Design the gear that turns the drive through a right angle in a toy-sized gearbox, 3:1 down from the motor, and passes it on. It spins on a fixed 2 mm steel pin; z runs along the pin, with the motor's axis crossing at z = 0. The motor carries a 9-tooth acetal pinion of module 0.5, tip radius 2.85 mm, lying 5.75 to 10.25 mm from the pin. The next gear, acetal with 30 teeth and a profile shift of -0.2, runs on a parallel axis 11.25 mm away between z = -1.4 and 1, and needs a 15-tooth partner. That gear's hub leaves 9 mm of radius below it. The seat is a boss at z = -5.2, a support pillar ends at z = -4.25 on a 6.8 mm radius, and another gear begins at z = 1.35. Torque reaches 0.005 N m and speed 3,200 rpm, greased. The yearly need is 20,000.

Both partners are acetal, so this gear is nylon 6: unlike plastics wear less on each other. It is moulded in one piece with its pinion.

Three to one from 9 teeth means 27 face teeth. They stand at 6.6 to 7.8 mm radius, inside the motor pinion's reach; outward their roots widen and their tips narrow, as a crown tooth's must. The load is small: 0.005 N m / 7.2 mm = 0.7 N. Tips at z = -1.95 pass under the next gear with 0.55 mm to spare, and the root at z = -3 clears the pinion's tips by 0.15 mm.

The tooth force presses the gear down, so I set the mesh with the 4.4 mm hub seated on its boss and leave the end float above. The disc's back, at z = -4.2, runs 0.05 mm off the pillar, which stops it tipping. The 15-tooth pinion rises to z = 1.2, and the bore has 0.15 mm of play.

CAD program (build123d, mm):

```python
"""Crown gear. The teeth mesh with the hub seated on its boss, where their force holds it; the end float lies above."""

import math
from build123d import *

UP = (Align.CENTER, Align.CENTER, Align.MIN)
DOWN = (Align.CENTER, Align.CENTER, Align.MAX)
RUN = 0.15
PIN_D = 2
PIN_BOSS_TOP = -5.2
MODULE, PRESSURE, BACKLASH = 0.5, 20, 0.06
MIDDLE = (15, 0.2, 0.95)
CROWN_TEETH, CROWN_R, CROWN_TIP, CROWN_ROOT, CROWN_BACK = 27, (6.6, 7.8), -1.95, -3, -4.2
CROWN_TIP_W, CROWN_ROOT_W = (0.42, 0.24), (0.96, 1.5)
CROWN_PINION_TOP = 1.2
GEAR_HUB_D = 4.4


def polar(r, degrees):
    return r * math.cos(math.radians(degrees)), r * math.sin(math.radians(degrees))


def gear_outline(teeth, shift, addendum):
    """Involute teeth, the first on +x."""
    pitch_r, pressure = MODULE * teeth / 2, math.radians(PRESSURE)
    base_r, tip_r, root_r = pitch_r * math.cos(pressure), pitch_r + MODULE * (addendum + shift), pitch_r - MODULE * (1.25 - shift)
    thickness = MODULE * (math.pi / 2 + 2 * shift * math.tan(pressure)) - BACKLASH

    def half(r):
        roll = math.acos(min(base_r / r, 1))
        return math.degrees(thickness / (2 * pitch_r) + math.tan(pressure) - pressure - math.tan(roll) + roll)

    flank = (root_r, (max(base_r, root_r) + tip_r) / 2, tip_r)
    with BuildSketch(mode=Mode.PRIVATE) as tooth:
        with BuildLine():
            upper, lower = (ThreePointArc(*[polar(r, hand * half(r)) for r in flank]) for hand in (1, -1))
            Line(upper @ 1, lower @ 1)
            Polyline(upper @ 0, (root_r - MODULE, 0), lower @ 0)
        make_face()
    with BuildSketch(mode=Mode.PRIVATE) as outline:
        Circle(root_r)
        with PolarLocations(0, teeth):
            add(tooth.sketch)
    return outline.sketch


with BuildPart() as crown:
    with Locations((0, 0, CROWN_BACK)):
        Cylinder(CROWN_R[1] + 0.15, CROWN_ROOT - CROWN_BACK, align=UP)
        Cylinder(GEAR_HUB_D / 2, CROWN_BACK - PIN_BOSS_TOP, align=DOWN)
    with BuildPart(mode=Mode.PRIVATE) as tooth:
        for r, tip, root in zip(CROWN_R, CROWN_TIP_W, CROWN_ROOT_W):
            with BuildSketch(Plane.YZ.offset(r - root * root / (8 * r))):
                Polygon((-root / 2, CROWN_ROOT), (root / 2, CROWN_ROOT), (tip / 2, CROWN_TIP), (-tip / 2, CROWN_TIP), align=None)
        loft(ruled=True)
    with PolarLocations(0, CROWN_TEETH):
        add(tooth.part)
    extrude(Pos(0, 0, CROWN_ROOT) * gear_outline(*MIDDLE), CROWN_PINION_TOP - CROWN_ROOT, dir=(0, 0, 1))
    Hole((PIN_D + RUN) / 2)

result = crown.part
```
